A carbon propeller is screwed down on a motor's bell. The screw heads would dent its hub, so a part is needed between them.

- Propeller hub: 28 mm across, 8 mm high, with a 6.1 mm bore and two 3.4 mm holes on a 12 mm circle.
- Screws: M3 x 16 with 5.5 mm heads. The bell's thread is 6.5 mm deep below the hub.
- Loads: 42 N of thrust upward, and 1.19 N m of torque, held mainly by friction under the screws.
- Speed: up to 4,100 rpm. The part must not upset the balance.
- It is taken off in the field whenever a propeller is changed.
- 300 a year.

Balance asks for a round part with its holes in opposite places, so I turn it from 6061-T6 bar and drill the two screw holes in a jig.

At 24 mm across it stays inside the 28 mm hub. It presses on about 405 mm² of carbon, where the two screw heads alone would have about 29 mm².

The thickness follows from the screws. With 2.5 mm of cap and 8 mm of hub, an M3 x 16 reaches 5.5 mm into the bell. That is nearly two diameters, and 1 mm short of the thread's end.

The 6.1 mm bore and the 3.4 mm holes, 12 mm apart, repeat those of the propeller. Between bore and screw hole 1.25 mm of metal is left, and the heads still seat fully. The upper rim has a 0.5 mm chamfer for the fingers that handle it.

CAD program (build123d, mm):

```python
"""Propeller cap."""

from build123d import *

M3_CLEAR = 3.4
PROP_BORE = 6.1
PROP_PCD = 12
CAP_D, CAP_T, CAP_EDGE = 24, 2.5, 0.5
UP = (Align.CENTER, Align.CENTER, Align.MIN)
SIDES = (1, -1)
PROP_SCREWS = [(side * PROP_PCD / 2, 0) for side in SIDES]

with BuildPart() as cap:
    Cylinder(CAP_D / 2, CAP_T, align=UP)
    chamfer(cap.edges().sort_by(Axis.Z)[-1], CAP_EDGE)
    Hole(PROP_BORE / 2)
    with Locations(PROP_SCREWS):
        Hole(M3_CLEAR / 2)

result = cap.part
```
